Photographers set the f-stop with this ring, 20,000 a year, turning it 60° counter-clockwise, seen from the front, from f/2 to f/16. Heights run forward from a 46 mm shoulder on the lens barrel: the ring turns on a 41.9 mm journal up to a 46 mm filter ring at 3.9, and passes inside a focus ring whose 55.2 mm bore runs, with the lens at infinity, from a floor at -9.3 to its end at 1.0. At f/2 it must carry round a 2 mm radial pin at 150°, height -7.7, reaching radius 26.35; a sprung 1.5 mm ball at 180°, height 2.2, should click at 0, 18.1, 31, 41.1, 49, 55.2 and 60° of turn; and a fixed 2.8 mm screw head at 270°, height 1.6, reaching radius 22.65, ends the turn against 1.5 N m. Fingers must find and grip it, and each stop needs a mark that meets the index dot on the filter ring, at 90°, height 10.2.

The grip has to be ahead of the focus ring and the pin lies well behind it, so one turned 6061 ring spans both with a skirt. The skirt is 54.6 mm outside, 0.3 mm clear of the focus ring all round, with a 1.7 mm wall. A 2.05 mm keyway, open at the rear, drops over the pin.

The hub's 42 mm bore runs on the journal. It ends 0.15 mm short of the filter ring, so it is trapped but free. Seven notches, 0.25 mm deep, lie at the given angles, and a cone at the rear of the bore presses the ball in during assembly.

A recess in the hub meets the screw head at both ends; 1.5 N m gives about 71 N there.

The grip is a 56 mm band with 184 flutes. Their roots lie just outside the skirt, so the hob runs out cleanly. In front, a cone carries seven dots and covers the joint with the filter ring. The ring is black anodised.

The model, in CadQuery:

```python
"""Aperture ring, front up.

Z_ sizes count from a floor 36.3 mm behind the barrel's shoulder, which is Z_HUB.
The solid's z = 0 is the skirt's rear face, 8.4 mm behind that shoulder.
"""

from math import acos, asin, atan2, cos, degrees, radians, sin, tan
import cadquery as cq

PLAY, FREE_PLAY, SEAM = 0.05, 0.1, 0.15  # added to the pin's width for its keyway; taken off the bore for the journal; between faces that must not bear
POINT = 0.3
INDEX = 90
BLEND = 1
STOP_HEAD_D = 2.8
DOT_D = 0.8
DOT_DEEP = 0.15
LEAD_IN = 1
MODULE, FLANK = 0.3, 25  # of the hobbed flutes
APERTURE_FLUTES = 184
APERTURE_D, SKIRT_D, CONE_D, CONE_TOP_D, CONE_BORE = 56, 54.6, 50.3, 47.3, 46.4
Z_RING, Z_RING_TOP, Z_CONE, Z_CONE_TOP = 40, 41.6, 42.6, 45.1
Z_SKIRT, SKIRT_BORE, JOURNAL_D, Z_HUB, Z_FILTER = 27.9, 51.2, 42, 36.3, 40.2
FORK_R, FORK_DEEP, FORK_CORNER, NOTCH_D, NOTCH_DEEP = 26.7, 2.5, 0.4, 1.6, 0.25
END_AT = 270
RECESS_R = 23.2
Z_RECESS = 39.4
DRIVE_AT = 150
DRIVE_D = 2
OPEN_R = 8.4
PIVOT_R = 15.7
IRIS_THROW = 60
F4_AT = 31


def polar(r, angle, along=0):
    a = radians(angle)
    return cq.Vector(r * cos(a) - along * sin(a), r * sin(a) + along * cos(a), 0)


PIVOT, CONTROL = polar(PIVOT_R, 0), polar(15.8, 44)
ARM = CONTROL - PIVOT
SWINGS = [2 * degrees(asin(OPEN_R * (1 - 2 ** (-stop / 2)) / 2 / PIVOT_R)) for stop in range(7)]  # of a blade, f/2 to f/16
TRACK = [PIVOT + polar(ARM.x, swing, ARM.y) for swing in SWINGS]
CAM = cq.Edge.makeThreePointArc(
    TRACK[0],
    polar(TRACK[2].x, F4_AT, TRACK[2].y),
    polar(TRACK[6].x, IRIS_THROW, TRACK[6].y),
)


def click(pin):
    """The turn of the iris ring that brings this place of the control pin onto its slot."""
    c = CAM.arcCenter()
    return degrees(atan2(c.y, c.x) - atan2(pin.y, pin.x)
                   + acos((pin.Length ** 2 + c.Length ** 2 - CAM.radius() ** 2) / (2 * pin.Length * c.Length)))


CLICKS = [click(pin) for pin in TRACK]
BALL_AT = DRIVE_AT + IRIS_THROW / 2
NOTCH_R = (JOURNAL_D - NOTCH_D) / 2 + NOTCH_DEEP
END_R, END_HALF = (JOURNAL_D - FREE_PLAY) / 2, degrees(asin(STOP_HEAD_D / JOURNAL_D))
RECESS_FROM, RECESS_ARC = END_AT - IRIS_THROW - END_HALF, IRIS_THROW + 2 * END_HALF
APERTURE_RING = [
    # outside, upward
    (SKIRT_D, Z_SKIRT),
    (SKIRT_D, Z_RING),
    (APERTURE_D, Z_RING),
    (APERTURE_D, Z_RING_TOP),
    (CONE_D, Z_CONE),
    (CONE_TOP_D, Z_CONE_TOP),
    # bore, downward
    (CONE_BORE, Z_CONE_TOP),
    (CONE_BORE, Z_FILTER - SEAM),
    (JOURNAL_D, Z_FILTER - SEAM),
    (JOURNAL_D, Z_HUB + LEAD_IN),
    (JOURNAL_D + 2 * LEAD_IN, Z_HUB),
    (SKIRT_BORE, Z_HUB),
    (SKIRT_BORE, Z_SKIRT),
]


def flutes(d, count, z0, z1):
    deep = 2.5 * MODULE
    root = 0.2 * MODULE
    mouth = root + deep * tan(radians(FLANK))
    flute = cq.Wire.makePolygon(
        [cq.Vector(0, -root, 0), cq.Vector(deep, -mouth, 0), cq.Vector(deep, mouth, 0), cq.Vector(0, root, 0)],
        close=True,
    )
    return (
        cq.Workplane("XY", origin=(0, 0, z0))
        .polarArray(d / 2 - 2.25 * MODULE, 0, 360, count)
        .eachpoint(lambda loc: flute.moved(loc), True)
        .extrude(z1 - z0)
    )


def stop_dot(angle):
    """The place of a dot on the cone, its z square to the surface."""
    origin = polar((CONE_D + CONE_TOP_D) / 4, angle) + cq.Vector(0, 0, (Z_CONE + Z_CONE_TOP) / 2 - Z_SKIRT)
    normal = polar(Z_CONE_TOP - Z_CONE, angle) + cq.Vector(0, 0, (CONE_D - CONE_TOP_D) / 2)
    return cq.Plane(origin, polar(1, angle + 90), normal).location


ring = (
    cq.Workplane("XZ")
    .polyline([(d / 2, z - Z_SKIRT) for d, z in APERTURE_RING])
    .close()
    .revolve()
)
ring = (
    ring.edges("%CIRCLE")
    .filter(lambda e: abs(e.radius() - CONE_D / 2) < 0.01)
    .fillet(BLEND)
)

grip = flutes(APERTURE_D, APERTURE_FLUTES, Z_RING - Z_SKIRT, Z_CONE - Z_SKIRT)
ring = ring.cut(grip, clean=False)

fork = (
    cq.Workplane("XY")
    .rect(2 * FORK_R - SKIRT_BORE, DRIVE_D + PLAY)
    .extrude(FORK_DEEP)
    .edges("|Z")
    .fillet(FORK_CORNER)
    .translate((SKIRT_BORE / 2, 0, 0))
    .rotate((0, 0, 0), (0, 0, 1), DRIVE_AT)
)
ring = ring.cut(fork)

notches = (
    cq.Workplane("XY")
    .pushPoints([polar(NOTCH_R, BALL_AT - turn) for turn in CLICKS])
    .circle(NOTCH_D / 2)
    .extrude(Z_FILTER - Z_SKIRT)
)
ring = ring.cut(notches)

inner = [polar(END_R - 1, RECESS_FROM + RECESS_ARC * k / 2) for k in range(3)]
outer = [polar(RECESS_R, RECESS_FROM + RECESS_ARC * k / 2) for k in range(3)]
recess = (
    cq.Workplane("XY")
    .moveTo(inner[0].x, inner[0].y)
    .lineTo(outer[0].x, outer[0].y)
    .threePointArc(outer[1], outer[2])
    .lineTo(inner[2].x, inner[2].y)
    .threePointArc(inner[1], inner[0])
    .close()
    .extrude(Z_RECESS - Z_SKIRT)
)
recess = recess.edges("|Z").sort(lambda e: e.Center().Length)[2:].fillet(NOTCH_D / 2)
ring = ring.cut(recess)

drill = (
    cq.Workplane("XZ")
    .polyline([(0, -DOT_DEEP - POINT * DOT_D), (DOT_D / 2, -DOT_DEEP), (DOT_D / 2, DOT_DEEP), (0, DOT_DEEP)])
    .close()
    .revolve()
    .val()
)
for turn in CLICKS:
    ring = ring.cut(cq.Workplane(obj=drill.moved(stop_dot(INDEX - turn))))

result = ring
```
